Closes a three-pole 600 V breaker and carries its rotary operator; 3,000 a year, 40 °C air. Datum: seam centre; y to line end, z outward.

- Base rooms: x ±17.3 and ±(20.8 to 54), y ±60. Cover screws 2.9 mm at (±51.5, ±67). Mounting screws, 8 mm heads, at (±19.05, ±65.15).
- Crossbar, 10 mm, at y -10, z -46, and trip bar, 5 mm, at y -33, z 0, lie in open seats at x ±19.05 to be closed.
- Toggle, 13 mm wide, sweeps y -27 to 13 at z 21.5 and needs end stops.
- A 29.2 x 0.8 mm shutter slides at z 13.
- M8 wire screws at x 0 and ±38.1, y ±70, driven from the front.
- Trip screws at the same x, z 7.5, set from the load end; silicone plugs, 3 x 5 mm, then close the holes.
- Operator feet at z 16: 3.5 mm screws at (±19.6, -52) and (±19.6, 56.5); pull 165 N.
- Behind the feet's plane: the operator's shaft end, 8 mm, at (-35, 16), to z 15.7; two nuts, 7.9 mm, at (-35, -35) and (-35, -25), to z 14.
- At x 0 and ±38.1: lugs, 14 mm wide, at y ±70, fronts at z 0, to be kept from turning; arc chutes, y 27 to 51, fronts at z -0.2, to be held down; line straps, 10 mm wide, rising at y 56 to 58 from z -52 to -20, to be shrouded from the arc.
- The trip bar's outer fingers, at x ±38.1, reach z 10 and need a stop at y -31.6, after 8° of swing.

Arc heat and live parts call for a thermoset: BMC, compression moulded and parted at the front face. The three trip-setting holes cross the draw, so they are drilled afterwards.

The body is 114 x 146 x 16 mm with a 3 mm roof, 1.8 mm over the shutter. A lip enters each base room by 5 mm with 0.15 mm clearance; it locates the cover and laps the seam. At the operator's screws the partitions are 8.8 mm thick, enough for holes 12 mm deep. Even 165 N on one screw is only about 1.4 MPa over its thread.

The toggle's gate is 14 mm wide, and its ends are the stops. A raised surround, 5.5 mm high, gives them depth. Inside, the middle room's roof leaves a 1.2 mm track for the shutter. Long tongues reach down to close the crossbar's seats, and half bores close the trip bar's. Walls run into the roof with 2 mm radii, 1.2 mm in the shutter's track.

The lugs' fronts lie level with the seam, so a flat underside would touch them at the rounded corners of the wire-screw openings. That would leave no gap for tolerance: a lug 0.1 mm proud would hold the seam open there. So the underside is sunk 0.5 mm over each lug, between the cheeks, and clears such a lug by 0.4 mm.

The model, in CadQuery:

```python
"""Breaker cover. Its z counts from the breaker's back, 62 mm behind the seam."""

from math import asin, cos, degrees, dist, radians, sin, tan
import cadquery as cq

DRAFT = 1


def turned(point, about, angle):
    """A point of a plane, swung about another."""
    u, v, a = point[0] - about[0], point[1] - about[1], radians(angle)
    return about[0] + u * cos(a) - v * sin(a), about[1] + u * sin(a) + v * cos(a)


def polar(radius, angle, about=(0, 0)):
    return turned((about[0] + radius, about[1]), about, angle)


def crossing(edge, v):
    """Where a straight edge passes the height v."""
    (u0, v0), (u1, v1) = edge
    return u0 + (u1 - u0) * (v - v0) / (v1 - v0)


CASE_W = 114
COVER_L = 146
SEAM = 62
FACE = 78
PITCH = 38.1
POLES, PARTITIONS = (-PITCH, 0, PITCH), (-PITCH / 2, PITCH / 2)
MOUNTS = [(x, y) for x in PARTITIONS for y in (-65.15, 65.15)]  # 100 A frame fixing, 38.1 x 130.3
COVER_SCREWS = [(x, y) for x in (-51.5, 51.5) for y in (-67, 67)]
PAD = 10
SHELF = 40
CEILING = 75
ROOM = 60
BAY = 21
ROOMS = [(-54, -20.8), (-17.3, 17.3), (20.8, 54)]
ROOM_R = 5
SEAM_LAP = 5
COVER_ROOMS = [(-52, -24.3), (-15.5, 15.5), (24.3, 52)]  # its partitions take the operator's screws
WALL_R = 2
SLOT_R = 1.2
LUG_Y = 70
SHAFT = (-35, 16)
CRANK_R = 46
CRANK_MID = 10
CLOSED = -19
SWING = 24
TOP_SCREW, LOW_SCREW = 56.5, -52
BRACKET_SCREWS = [(x, y) for y in (LOW_SCREW, TOP_SCREW) for x in (-19.6, 19.6)]
BRIDGE_SCREWS = [(SHAFT[0], -35), (SHAFT[0], -25)]
SADDLE_Y = -8
DRIVE_PIN = polar(CRANK_R, CRANK_MID, SHAFT)
KNOB, ESCUTCHEON = (SADDLE_Y, 100.5), 83.5
STRAP_T = 2
CALIBRATION_Z = 69.5
CROSSBAR = (-10, 16)
YOKE = (0, 32.5)
TRIP_BAR = (-33, SEAM)
RELEASE = 8
JOURNAL = 5
FINGER_H = CALIBRATION_Z - SEAM + 2.5
FINGER_STOP = turned((TRIP_BAR[0], SEAM + FINGER_H), TRIP_BAR, -RELEASE)
STEM_REAR, STEM_FRONT = [(-9.4, 73.5), (-12, 96)], [(4.5, 73.5), (-0.5, 96)]
SHUTTER_T = 0.8
CHUTE_Y = 39
CHUTE_RIB, SHROUD_X, SHROUD_Y = (CHUTE_Y + 3.3, CHUTE_Y + 6.7), 7.8, ROOM - 7


def lift(crank):
    """Travel toward the line end of the operator's slide, which moves the toggle, for a crank angle from midway."""
    return polar(CRANK_R, CRANK_MID - crank, SHAFT)[1] - DRIVE_PIN[1]


def lean(crank):
    """The toggle's turn toward off, in degrees, at that crank angle."""
    return degrees(asin((KNOB[0] - YOKE[0]) / dist(YOKE, KNOB)) - asin((KNOB[0] + lift(crank) - YOKE[0]) / dist(YOKE, KNOB)))


def drafted(plan, z0, z1, draft=DRAFT):
    """The plan at z0, narrowing toward z1."""
    solid = plan.extrude(abs(z1 - z0), taper=draft)
    if z1 < z0:
        solid = solid.mirror("XY")
    return solid.translate((0, 0, z0))


def block(x0, x1, y0, y1, z0, z1, r=0, draft=DRAFT):
    plan = cq.Sketch().rect(abs(x1 - x0), abs(y1 - y0))
    if r:
        plan = plan.vertices().fillet(r)
    solid = drafted(cq.Workplane("XY").placeSketch(plan), z0, z1, draft)
    return solid.translate(((x0 + x1) / 2, (y0 + y1) / 2, 0))


def pocket(points, z0, z1, root):
    """A drafted hollow with corners of (x, y, radius), rounded into its floor at z1."""
    plan = cq.Sketch().face(cq.Wire.makePolygon([cq.Vector(x, y, 0) for x, y, _ in points], close=True))
    for x, y, r in points:
        plan = plan.reset().vertices(cq.selectors.NearestToPointSelector((x, y, 0))).fillet(r)
    core = drafted(cq.Workplane("XY").placeSketch(plan.reset()), z0, z1)
    return core.faces(">Z").edges().fillet(root)


def oblong(x0, x1, y0, y1, r):
    return [(x1, y1, r), (x0, y1, r), (x0, y0, r), (x1, y0, r)]


def boss(points, d, z0, z1):
    return drafted(cq.Workplane("XY").pushPoints(points).circle(d / 2), z0, z1)


def rod(points, d, lo, hi, plane="XY"):
    return cq.Workplane(plane).workplane(offset=lo).pushPoints(points).circle(d / 2).extrude(hi - lo)


drilled = True

w, end = CASE_W / 2, COVER_L / 2
gate = [crossing([turned(q, YOKE, lean(crank)) for q in edge], ESCUTCHEON) for edge, crank in ((STEM_REAR, SWING), (STEM_FRONT, CLOSED))]
strap, lip, (y, z) = SHELF + STRAP_T + 0.4, SEAM - SEAM_LAP, CROSSBAR

body = block(-w, w, -end, end, FACE, SEAM, r=1.5)
for i in range(13):
    body = body.union(block(-30, 30, 42 - 3.5 * i, 44 - 3.5 * i, FACE, FACE + 0.6, draft=30))
body = body.union(block(27, w - 1, 46, 47, FACE, FACE + 0.3, draft=30))
body = body.cut(boss([SHAFT], 9.4, FACE, FACE - 1))
body = body.union(block(-18, 18, -39, 16.5, FACE, ESCUTCHEON, r=2, draft=3))

for (x0, x1), (a, b), x in zip(ROOMS, COVER_ROOMS, POLES):  # all inside
    # a lip laps the seam and locates the cover
    body = body.union(block(x0 + 0.15, x1 - 0.15, 0.15 - ROOM, ROOM - 0.15, SEAM, lip, r=ROOM_R))
    shroud = [(x + SHROUD_X, ROOM - 2, 2.5), (x + SHROUD_X, SHROUD_Y, 1), (x - SHROUD_X, SHROUD_Y, 1), (x - SHROUD_X, ROOM - 2, 2.5)]
    first, *others = oblong(a, b, CHUTE_RIB[1], ROOM - 2, 3)
    body = body.cut(pocket([first, *shroud, *others], lip, CEILING, WALL_R))
    roof = (CEILING, WALL_R) if x else (CEILING + SHUTTER_T + 0.4, SLOT_R)  # the middle room guides the shutter
    body = body.cut(pocket(oblong(a, b, 2 - ROOM, CHUTE_RIB[0], 3), lip, *roof))
    body = body.cut(pocket(oblong(a, b, CHUTE_Y - 13, CHUTE_Y + 13, 3), lip, SEAM, WALL_R))  # the rib holds the chute down
    body = body.cut(block(x0 - 0.1, x1 + 0.1, TRIP_BAR[0] - 11, y + 10, lip, SEAM))
    body = body.cut(pocket(oblong(x0, x1, TRIP_BAR[0] - 10, y - 8.5, 2.5), SEAM, CEILING, WALL_R))

for x in POLES:
    body = body.union(block(x - SHROUD_X, x + SHROUD_X, SHROUD_Y, ROOM + 2, lip, strap, r=1, draft=0.5))
    # shrouds the line strap from the arc
    body = body.union(block(x - SHROUD_X, x + SHROUD_X, SHROUD_Y, ROOM - 1, lip, PAD + 5, r=1, draft=0.5))
    body = body.cut(block(x - 5.6, x + 5.6, ROOM - 4.6, ROOM + 2, PAD + 5, strap, r=SLOT_R, draft=0.5))
    for s in (-1, 1):
        # sunk over the lug, whose front lies level with the seam
        body = body.cut(block(x - 7.2, x + 7.2, s * (ROOM + 2), s * (end + 1), SEAM, SEAM + 0.5))
        body = body.union(block(x + 0.3 - BAY / 2, x + BAY / 2 - 0.3, s * (ROOM - 2), s * (ROOM + 3.2), CEILING, strap))
        for side in (-1, 1):  # cheeks keep the lug from turning and screen the seam
            body = body.union(block(x + side * 7.2, x + side * (BAY / 2 - 0.3), s * (ROOM - 1), s * (end - 1), SEAM, SEAM - 12))
        body = body.cut(block(x - 6, x + 6, s * (LUG_Y - 6), s * (LUG_Y + 12), SEAM, FACE + 1, r=5.5))

for s, x in zip((-1, 1), PARTITIONS):  # tongues close the crossbar's bearings, and lap their slots
    body = body.union(block(x - s * 1.6, x + s * 3.5, y - 5.7, y + 5.7, SEAM, z + 5.2))
    body = body.union(block(x + s * 1.95, x + s * 5, y - 8, y + 8, SEAM, z + 8))
body = body.cut(rod([TRIP_BAR], JOURNAL + 0.3, -PITCH, PITCH, "YZ"))
body = body.cut(rod(BRACKET_SCREWS, 2.8, FACE - 12, FACE))

(x, y0), (_, y1) = BRIDGE_SCREWS
body = body.union(block(x - 6.5, x + 6.5, y0 - 6.5, y1 + 6.5, CEILING, CEILING - 2, r=6))
foot = cq.selectors.BoxSelector(
    (x - 6.6, y0 - 6.6, CEILING - 0.1), (x + 6.6, y1 + 6.6, CEILING + 0.1), boundingbox=True
)
body = body.edges(foot).fillet(SLOT_R)
for at in (-PITCH, PITCH):  # behind the trip bar's outer fingers: they take the push of a bimetal that a fault has heated
    body = body.union(block(at - 4.5, at + 4.5, FINGER_STOP[0], FINGER_STOP[0] + 4, CEILING, FINGER_STOP[1] - 2.5, r=1))
body = body.cut(block(x - 4.6, x + 4.6, y0 - 4.6, y1 + 4.6, FACE, FACE - 2.6, r=4))

flare = (ESCUTCHEON - CEILING) * tan(radians(DRAFT))  # the gate widens inward
body = body.cut(block(-7 - flare, 7 + flare, gate[0] - flare, gate[1] + flare, CEILING, ESCUTCHEON))  # its ends stop the toggle
if drilled:
    body = body.cut(rod([(x, CALIBRATION_Z) for x in POLES], 3, ROOM - 3, ROOM + 6, "XZ"))  # for the calibrating key
body = body.cut(boss(MOUNTS, 9.4, SEAM, FACE))
body = body.cut(boss(COVER_SCREWS, 3.8, SEAM, FACE))
body = body.cut(boss(COVER_SCREWS, 6.4, FACE, FACE - 3))

result = body
```
